- Job: body of a small servo. Holds motor, boards and gear axes, and sheds heat.
- Datum: middle of the servo's underside, z up. Outside: through a 42 x 21 mm opening.
- Motor: 17 x 16 mm, axis x -10.6, front face z 22.3, nose 5 mm, two M2 face screws 6 mm from the axis at -30 and 150 degrees, and a pip 2 mm across and 1 mm high at y 6. Its pinion reaches z 26.7.
- Gear pin 1.6 mm above the motor, from z 27.5, under a drum of 9 mm bore.
- Pin bush 5 mm at x -1.3; round it a wheel 15.7 mm across at z 25.5.
- Output bearing, bore 6, at x 9.9, z 26.8 to 29.3; a 4 mm magnet shank passes through it. Side load 630 N.
- Bottom cover joint z 2.7, spigot 38.2 x 17.0. Top cover rebate 38.8 x 18.8, roof z 25.7. Each has four M2 screws at 35.6 x 15.6. The bottom cover's 1.65 mm hole at x 14.9, y 8.9 takes a 1.5 mm key dowel that stands 2 mm out of the case.
- Board tops: z 5.4 and 16. Two M2 screws at x 4.3, y 6 and -6 hold the upper board. Lead leaves at the output end.
- Motor heat 6.5 W, a third of the time; mud outside.
- 5,000 a year.

The case must conduct heat and hold several axes accurately, so it is milled from 6061-T6 and anodised black. Pin seats and bearing post are cut in one set-up from above; the rooms for motor and boards open below.

- The 1.6 mm pin stands in a 7.6 mm tower over the motor pinion. An R8 scallop round x -1.3 lets the 15.7 mm wheel drop straight on, and opens the tower so that the pinion reaches it.
- The bearing post is 5.994 mm across, so the bearing slides on by hand. Its 4.4 mm bore clears the magnet shank by 0.2 a side. At its foot 630 N x 3.05 mm / 20 mm³ gives 96 MPa, against a yield of 276.
- Four grooves, 1.7 wide, add cooling surface. They go 0.4 deep in the flanks and deeper at the corners, where the bottom screws' holes run out into the lowest one, outside the sealed room.
- A lip of 38.7 x 18.7 centres the top cover with 0.04 of play a side.

CAD program (FreeCAD, mm):

```python
"""Middle case."""

import math
import FreeCAD as App
import Part
from FreeCAD import Vector

A_X = -10.6  # motor and second gear
B_X = A_X + 9.3  # first and third gear
C_X = B_X + 11.2  # output
CASE_L, CASE_W, CASE_CORNER = 40.5, 20.5, 1
COVER_H = 2.7
SHOULDER_Z = 24.5  # the deck seal lies here
EDGE = 0.1  # broken edges
CHAMFER, LEAD_IN = 0.2, 0.3
GROOVES, GROOVE_W, GROOVE_PITCH, GROOVE_Z = 4, 1.7, 3.05, 9.25
GROOVE_DEPTH, CORE_R = 0.4, 9.5
SCREW_X, SCREW_Y = 17.8, 7.8
CORNERS = [(sx * SCREW_X, sy * SCREW_Y) for sx, sy in ((-1, -1), (1, -1), (1, 1), (-1, 1))]
M2 = 2
M2_DRILL = 1.6
M2_CLEAR = 2.2
DECK_Z, LIP_Z = 25, 25.7
LIP_R, LIP_T, DECK_FILLET = 1.55, 0.6, 1.6
LIP_L, LIP_W = 2 * (SCREW_X + LIP_R), 2 * (SCREW_Y + LIP_R)
BOSS_D, BOSS_Z = 2.8, 27.2
BOSS_THREAD, BOSS_DRILLED = 4.5, 5.8
TOWER_D, TOWER_Z = 7.6, 30.9  # holds pin A over the motor pinion
SCALLOP_D = 16  # cut out of the tower round pin B, so that the first gear drops straight on
POST_FOOT_D, POST_Z, POST_BORE = 6.4, 29.2, 4.4  # carries the lower bearing; the magnet passes through it
SENSOR_SCREWS = [(4.3, -6), (4.3, 6)]
SENSOR_THREAD = 5
ROOM_R = 8.55  # motor bore and mouth
ROOM_L = 2 * (ROOM_R - A_X)
LEDGE_Z = 5.4  # the control board lies against it
BOARD_ROOM_W, BOARD_ROOM_Z = 15.6, 6.9  # keeps the ledge off the board's tracks and parts
BAY_X0, BAY_X1, BAY_W, BAY_R, BAY_Z = -1, 16.5, 16.4, 4.3, 16  # room for the boards
CHANNEL_W, CHANNEL_Z = 8.6, 21  # room for the magnet
NOTCH_W, NOTCH_Z = 6, 8.3  # for the lead's grommet
MOTOR_Z = 22.3
MOTOR_SCREW_R, MOTOR_SCREW_ANGLES = 6, (-30, 150)  # under the first and second wheel
NOSE_D = 5
NOSE_SEAT_L, CHAMBER_D, CHAMBER_Z = 2, 4.8, 27  # in the deck and the tower
PIP_Y = 6
PIP_HOLE_D = 2.2
PIP_HOLE_L = 1.4
PIN_A_D = 1.6
PIN_TOP = 37.5
PIN_A_L = 10
VENT_D = 0.8
PIN_PRESS = 0.01
BUSH_D = 5
OUTPUT_Z = 26.8
OUTPUT_BEARING = (6, 10, 2.5)  # MR106, open: bore, outside, width
BEARING_SLIP = 0.006
OUTPUT_SEAT_D = OUTPUT_BEARING[0] - BEARING_SLIP
KEY_AT, KEY_D, KEY_L, KEY_H = (14.9, 8.9), 1.5, 5, 2  # a dowel in the case lets the cover on one way only
SINK = 0.05  # countersunk heads lie this far under the face
HEAD_H, SINK_D = 1.2, 4  # height of an ISO 7046 M2 head with its rim, and the countersink that takes it
SINK_RIM = SINK + HEAD_H - (SINK_D - M2) / 2  # the countersink's cone starts this far under the face
UP = Vector(0, 0, 1)
DOWN = Vector(0, 0, -1)


def polar(radius, degrees):
    return radius * math.cos(math.radians(degrees)), radius * math.sin(math.radians(degrees))


def footprint(z, length=CASE_L, corner=CASE_CORNER):
    x, y, c = length / 2, CASE_W / 2, corner
    points = [(-x + c, -y), (x - c, -y), (x, -y + c), (x, y - c),
              (x - c, y), (-x + c, y), (-x, y - c), (-x, -y + c)]
    points.append(points[0])
    return Part.Face(Part.makePolygon([Vector(px, py, z) for px, py in points]))


def rounded_box(length, width, height, radius, x, z):
    """Box with round upright edges, centred on (x, 0), standing on z."""
    box = Part.makeBox(length, width, height, Vector(x - length / 2, -width / 2, z))
    upright = [e for e in box.Edges if abs(e.CenterOfMass.z - z - height / 2) < 1e-6]
    return box.makeFillet(radius, upright)


def slot(x0, x1, radius, z0, z1):
    """Slot along x with its end centres at x0 and x1."""
    a, b = Vector(x0, -radius, z0), Vector(x1, -radius, z0)
    c, d = Vector(x1, radius, z0), Vector(x0, radius, z0)
    wire = Part.Wire([
        Part.LineSegment(a, b).toShape(),
        Part.Arc(b, Vector(x1 + radius, 0, z0), c).toShape(),
        Part.LineSegment(c, d).toShape(),
        Part.Arc(d, Vector(x0 - radius, 0, z0), a).toShape(),
    ])
    return Part.Face(wire).extrude(Vector(0, 0, z1 - z0))


def rod(diameter, x, y, z0, z1, bevel):
    """Upright cylinder with a chamfered top."""
    cylinder = Part.makeCylinder(diameter / 2, z1 - z0, Vector(x, y, z0))
    return cylinder.makeChamfer(bevel, [e for e in cylinder.Edges if e.CenterOfMass.z > z1 - 1e-6])


def countersunk(radius, rim, depth, at, direction=DOWN):
    """Cutter for a hole with a 90 degree countersink, open above its rim."""
    hole = Part.makeCylinder(radius, depth, at, direction)
    cone = Part.makeCone(rim, radius, rim - radius, at, direction)
    above = Part.makeCylinder(rim, depth, at, direction * -1)
    return hole.multiFuse([cone, above])


MOTOR_SCREWS = [polar(MOTOR_SCREW_R, a) for a in MOTOR_SCREW_ANGLES]

case = footprint(COVER_H).extrude(Vector(0, 0, SHOULDER_Z - COVER_H))
case = case.makeChamfer(EDGE, [e for e in case.Edges if abs(e.Vertexes[0].Z - e.Vertexes[1].Z) < 1e-6])

# Cooling fins
for k in range(GROOVES):
    z = GROOVE_Z + k * GROOVE_PITCH
    groove = Part.makeBox(CASE_L + 2, CASE_W + 2, GROOVE_W, Vector(-CASE_L / 2 - 1, -CASE_W / 2 - 1, z))
    core = rounded_box(CASE_L - 2 * GROOVE_DEPTH, CASE_W - 2 * GROOVE_DEPTH, GROOVE_W, CORE_R, 0, z)
    case = case.cut(groove.cut(core))

# Deck with its lip and the top cover's four bosses
case = case.fuse(rounded_box(LIP_L, LIP_W, LIP_Z - SHOULDER_Z, LIP_R, 0, SHOULDER_Z))

# The tray runs round each boss; fillets lead from its sides into the boss
inset = DECK_FILLET - (LIP_R - LIP_T)
run = math.sqrt((BOSS_D / 2 + DECK_FILLET) ** 2 - inset ** 2)
turn = math.degrees(math.atan2(run, inset))
bend = []
for angle in (0, turn / 2, turn):
    u, v = polar(DECK_FILLET, angle)
    bend.append((u - inset, v - run))
bend = bend + [polar(BOSS_D / 2, 225)] + [(v, u) for u, v in reversed(bend)]
bends = []
for x, y in CORNERS:
    sx, sy = math.copysign(1, x), math.copysign(1, y)
    points = [Vector(x + sx * u, y + sy * v, DECK_Z) for u, v in bend]
    bends.append(points if sx * sy > 0 else points[::-1])
edges = []
for k, p in enumerate(bends):
    edges += [
        Part.Arc(p[0], p[1], p[2]).toShape(),
        Part.Arc(p[2], p[3], p[4]).toShape(),
        Part.Arc(p[4], p[5], p[6]).toShape(),
        Part.LineSegment(p[6], bends[(k + 1) % 4][0]).toShape(),
    ]
tray = Part.Face(Part.Wire(edges)).extrude(Vector(0, 0, LIP_Z - DECK_Z))
case = case.cut(tray)
bosses = [rod(BOSS_D, x, y, LIP_Z, BOSS_Z, EDGE) for x, y in CORNERS]

# Tower and bearing post
tower = rod(TOWER_D, A_X, 0, DECK_Z, TOWER_Z, LEAD_IN)
tower = tower.cut(Part.makeCylinder(SCALLOP_D / 2, TOWER_Z - DECK_Z, Vector(B_X, 0, DECK_Z)))
foot = Part.makeCylinder(POST_FOOT_D / 2, OUTPUT_Z - DECK_Z, Vector(C_X, 0, DECK_Z))
post = foot.fuse(rod(OUTPUT_SEAT_D, C_X, 0, DECK_Z, POST_Z, LEAD_IN))
case = case.multiFuse(bosses + [tower, post]).removeSplitter()

# Rooms for motor, boards and magnet, open below
case = case.cut(slot(-ROOM_L / 2 + ROOM_R, ROOM_L / 2 - ROOM_R, ROOM_R, COVER_H, LEDGE_Z))
mouth = [
    e for e in case.Edges
    if abs(e.CenterOfMass.z - COVER_H) < 1e-6
    and abs(e.CenterOfMass.x) < ROOM_L / 2
    and abs(e.CenterOfMass.y) < ROOM_R + 0.01
]
case = case.makeChamfer(LEAD_IN, mouth)
motor_axis = Vector(A_X, 0, COVER_H)
for room in (
    Part.makeCylinder(ROOM_R, MOTOR_Z - COVER_H, motor_axis),
    Part.makeCylinder(NOSE_D / 2, MOTOR_Z + NOSE_SEAT_L - COVER_H, motor_axis),
    Part.makeCylinder(CHAMBER_D / 2, CHAMBER_Z - COVER_H, motor_axis),
    rounded_box(BAY_X1 - BAY_X0, BAY_W, BAY_Z - COVER_H, BAY_R, (BAY_X0 + BAY_X1) / 2, COVER_H),
    slot(A_X, C_X, CHANNEL_W / 2, COVER_H, CHANNEL_Z),
    Part.makeBox(BAY_X0 + BAY_R - A_X, BOARD_ROOM_W, BOARD_ROOM_Z - COVER_H,
                 Vector(A_X, -BOARD_ROOM_W / 2, COVER_H)),
    Part.makeBox(CASE_L / 2 - C_X, NOTCH_W, NOTCH_Z - COVER_H, Vector(C_X, -NOTCH_W / 2, COVER_H)),
):
    case = case.cut(room)

# Seats of the motor's pip, the cover's key, pin A and pin B's bush; the magnet's way
holes = [
    Part.makeCylinder(PIP_HOLE_D / 2, PIP_HOLE_L, Vector(A_X, PIP_Y, MOTOR_Z)),
    countersunk((KEY_D - PIN_PRESS) / 2, KEY_D / 2 + EDGE, KEY_L - KEY_H, Vector(*KEY_AT, COVER_H), UP),
    countersunk((PIN_A_D - PIN_PRESS) / 2, PIN_A_D / 2 + EDGE, TOWER_Z - (PIN_TOP - PIN_A_L),
                Vector(A_X, 0, TOWER_Z)),
    Part.makeCylinder(VENT_D / 2, TOWER_Z - DECK_Z, Vector(A_X, 0, DECK_Z)),
]
for x, top, d in ((B_X, DECK_Z, BUSH_D), (C_X, POST_Z, POST_BORE)):
    holes.append(countersunk(d / 2, d / 2 + CHAMFER, top - CHANNEL_Z, Vector(x, 0, top)))

# Screw holes; those of the bottom cover open into the lowest groove
for x, y in CORNERS:
    holes.append(countersunk(M2 / 2, M2 / 2 + EDGE, BOSS_THREAD, Vector(x, y, BOSS_Z)))
    holes.append(Part.makeCylinder(M2_DRILL / 2, BOSS_DRILLED, Vector(x, y, BOSS_Z), DOWN))
    holes.append(Part.makeCylinder(M2 / 2, GROOVE_Z - COVER_H, Vector(x, y, COVER_H)))
for x, y in MOTOR_SCREWS:
    holes.append(countersunk(M2_CLEAR / 2, SINK_D / 2, DECK_Z - SINK_RIM - MOTOR_Z,
                             Vector(A_X + x, y, DECK_Z - SINK_RIM)))
for x, y in SENSOR_SCREWS:
    holes.append(countersunk(M2 / 2, M2 / 2 + EDGE, SENSOR_THREAD, Vector(x, y, DECK_Z)))
    holes.append(Part.makeCylinder(M2_CLEAR / 2, DECK_Z - SENSOR_THREAD - BAY_Z, Vector(x, y, BAY_Z)))
for hole in holes:
    case = case.cut(hole)

result = case.removeSplitter()
Part.show(result)
```
